A short telescopic driveshaft links the gearbox of a model crawler to its front axle. This is its inner, sliding member; 150 a year.

Measure from the centre of the gearbox-side joint. The fork there has a hexagon socket, 4.5 mm across flats, open from 5.5 to 21 mm, with a 2 mm pin pressed through it at 14 mm. The joint's cross needs a radius of 4 mm to itself. The axle-side joint lies 73 mm away. Its sleeve starts at 37 mm with a 4.5 mm hexagon hole 13 mm long, followed by a 5.4 mm round bore.

The distance between the joints changes by a few millimetres as the frame flexes, so the rod must slide in the sleeve under load. The shaft carries up to 1.15 N m in both directions, in the open, among wet grit.

Both neighbours have hexagon holes, so the rod is a plain hexagon. Drawn hexagon bar is stocked at 4, 4.5 and 5 mm across flats, but not at 4.4 mm, so this one starts as 6 mm round bar: saw it, cone the ends, mill six flats, ream one hole. At 4.4 mm across flats it has 0.1 mm of play to slide in.

The rod starts 7 mm from the joint's centre, clear of the cross, and is 44 mm long. Its far end lies at 51 mm, so at rest it fills the sleeve's 13 mm hexagon. If the joints close up, it runs on into the round bore, which clears its 5.1 mm corners.

The pin stops the rod from sliding out of the fork. Its 2.03 mm hole has less play than the flats, so the pin meets the torque first: 1,150 / 4.4 = 260 N a side, or 83 MPa in shear. As the hole wears, the flats take over. In the plain bar 1.15 N m gives 1,150 / (0.188 × 4.4³) = 72 MPa. Even a fourfold rise at the pin hole stays below the shear yield of quenched and tempered 42CrMo4, about 400 MPa. The coned ends find the holes during assembly.

The part in CadQuery (millimetres):

```python
"""Front shaft rod."""

import math

import cadquery as cq

PIN_RUN = 2.03
DRIVE_HEX_BAR = 4.4
HEX_MOUTH_D, HEX_TIP_D = 5.6, 3.8  # wide and narrow ends of the rod's cones, before the flats are cut
SLIP_YOKE_PIN_AT = 14
FRONT_ROD_L = 44
ROD_FROM = 7


def shaft_rod_section(length):
    """Its ends are coned."""
    tip, r, near, far = HEX_TIP_D / 2, HEX_MOUTH_D / 2, -ROD_FROM, -ROD_FROM - length
    return [(0, far), (tip, far), (r, far + r - tip), (r, near - r + tip), (tip, near), (0, near)]


length = FRONT_ROD_L

hexagon = (
    cq.Workplane("XY", origin=(0, 0, -ROD_FROM))
    .polygon(6, DRIVE_HEX_BAR / math.cos(math.pi / 6))
    .extrude(-length)
)
cross_hole = (
    cq.Workplane("XZ", origin=(0, 0, -SLIP_YOKE_PIN_AT))
    .circle(PIN_RUN / 2)
    .extrude(DRIVE_HEX_BAR, both=True)
)

rod = (
    cq.Workplane("XZ")
    .polyline(shaft_rod_section(length))
    .close()
    .revolve(360, (0, 0, 0), (0, 1, 0))
    .intersect(hexagon)
    .cut(cross_hole)
)

result = rod
```
